A moulded switch body, 112 mm square, is clamped between two end brackets that also carry it on a cabinet's back plate. Datum: shaft axis at the body's end face; x back, y up, z away from the body.
- Two M8 studs at x = -8, y = ±42 pull 5 kN each.
- The back plate lies at x = 125. Its M8 screws are at z = 15 and y = ±25. The body's length varies a little.
- At one end a lever hub of 37.4 mm diameter turns through the bracket.
- An M10 earth bolt must be reachable behind the body.
- A fitter may force the lever with 400 N, 178.5 mm from the axis.
- One shape should serve both ends. 40,000 a year, indoors.

One bend is enough: a plate against the body and a foot on the cabinet. The bracket is stamped from 2.5 mm S355, bent at 2.5 mm radius and zinc plated with yellow passivation. It is symmetrical about the shaft's height, so turned over it fits the other end.

The plate is 106 mm high and spreads the studs' pull over the body. The 38 mm opening leaves 0.3 mm round the lever's hub. The earth hole, 11 mm, is at x = 90, 34 mm behind the body.

The foot is 21 mm long. Its two 9 mm slots run out to the edge, which takes up variation in the body's length. Four 4.5 mm holes on 48 x 42 mm are pierced as well. The foot's bending under a forced lever does not reduce to a simple sum and is to be tested.

CAD program (build123d, mm):

```python
"""Bracket. It lies against the housing with z = 0, and its foot stands out along +Z."""

from build123d import *

WIDTH = 252
DEPTH = 181
PITCH = 65
CORNERS = [(x, y) for x in (1, -1) for y in (1, -1)]
BODY = 112
END_L = 40
END_X = PITCH + END_L
STUD_HOLE = 8.6
STUDS = [(-8, 42), (-8, -42)]
SHEET_T, BEND_R = 2.5, 2.5
BRACKET_H, BRACKET_FRONT, BRACKET_R = 106, 53.5, 6
FOOT_SLOT, FOOT_SLOT_PITCH, FOOT_SLOT_X = 9, 50, 119
FOOT_Y = DEPTH - BODY / 2
BEND_START = FOOT_Y - SHEET_T - BEND_R
OPENING_D, SMALL_HOLE, SMALL_GRID, EARTH_HOLE, EARTH_X = 38, 4.5, (48, 42), 11, 90
BRACKET_HOLES = [((0, 0), OPENING_D), ((EARTH_X, 0), EARTH_HOLE), *[(at, STUD_HOLE) for at in STUDS],
                 *[((x * SMALL_GRID[0] / 2, y * SMALL_GRID[1] / 2), SMALL_HOLE) for x, y in CORNERS]]

foot = WIDTH / 2 - END_X
with BuildPart() as bracket:
    with BuildSketch() as plate:
        with Locations((-BRACKET_FRONT, 0)):
            Rectangle(BRACKET_FRONT + BEND_START, BRACKET_H, align=(Align.MIN, Align.CENTER))
        fillet(plate.vertices().group_by(Axis.X)[0], BRACKET_R)
        for at, d in BRACKET_HOLES:
            with Locations(at):
                Circle(d / 2, mode=Mode.SUBTRACT)
    extrude(amount=SHEET_T)
    revolve(bracket.faces().sort_by(Axis.X)[-1], Axis((BEND_START, 0, SHEET_T + BEND_R), (0, -1, 0)), 90)
    extrude(bracket.faces().sort_by(Axis.Z)[-1], foot - SHEET_T - BEND_R)
    fillet(bracket.edges().filter_by(Axis.X).group_by(Axis.Z)[-1], BRACKET_R)
    with BuildSketch(Plane.YZ.offset(FOOT_Y)):
        with Locations((0, foot)), GridLocations(FOOT_SLOT_PITCH, 0, 2, 1):
            SlotCenterToCenter(WIDTH - 2 * FOOT_SLOT_X, FOOT_SLOT, rotation=90)
    extrude(amount=-SHEET_T, mode=Mode.SUBTRACT)

result = bracket.part
```
